When a winder starts on a length of stretch film, something has to hold the first turns against its spindles, and that is this roller's job. It turns freely on an upright steel axle of 11.9 mm diameter, between an 18 mm collar and a clip 70.6 mm above it. A lever swings the axle to 67.1 mm from the winder's axis, where its air cylinder has 0.6 mm of stroke left, enough to bring the axle another 1 mm closer. The spindles stand 99 mm clear, with their outsides on a 90 mm circle. The lever turns with up to 14 N m, and its push on the film acts 96 mm from its pivot, so the roller is pressed with up to 145 N. Film runs at about 0.4 m/s at first and 0.7 m/s on a full bundle, in a dry hall with no one to oil it. Twelve are needed a year.

The diameter follows from the gap. Between the axle at 67.1 mm and the spindles at 45 mm there is 22.1 mm, so a 44 mm roller has 0.1 mm left to the bare spindles, and the cylinder's last stroke takes that up. It nips even the first thin turn, but with no film there it would knock against the steel, so the lever must shut only once film is on the spindles.

Acetal runs dry on a steel axle, so the roller is its own bearing. Pressure in the bore is 145 / (12 × 70) = 0.17 MPa. At 0.7 m/s of film the bore slides at about 0.19 m/s, so the product is at most 0.03 MPa m/s, which is light duty for this plastic.

It is a plain cylinder, turned from rod and reamed to 12 mm, 0.1 mm over the axle. The length of 70 mm leaves 0.6 mm of end play under the clip and grips the gathered film over most of the spindles' height. All edges have 0.5 mm chamfers, so that they neither cut the film nor catch on the collar.

CAD program (FreeCAD, mm):

```python
"""Pinch roller."""

import FreeCAD as App
import Part
from FreeCAD import Vector

LEAD = 0.5  # lead-in chamfers
CLEVIS_PIN = 12
ROLLER = 44
ROLLER_LENGTH = 70


def turned(profile):
    """Revolves points (diameter, z) about the z axis."""
    points = [Vector(d / 2, 0, z) for d, z in profile]
    face = Part.Face(Part.makePolygon(points + points[:1]))
    return face.revolve(Vector(0, 0, 0), Vector(0, 0, 1), 360)


def ring(outside, bore, z0, z1):
    """The profile of a ring with all four edges chamfered."""
    c = 2 * LEAD
    return [(bore + c, z0), (outside - c, z0), (outside, z0 + LEAD), (outside, z1 - LEAD), (outside - c, z1), (bore + c, z1), (bore, z1 - LEAD), (bore, z0 + LEAD)]


roller = turned(ring(ROLLER, CLEVIS_PIN, 0, ROLLER_LENGTH))

result = roller
Part.show(result)
```
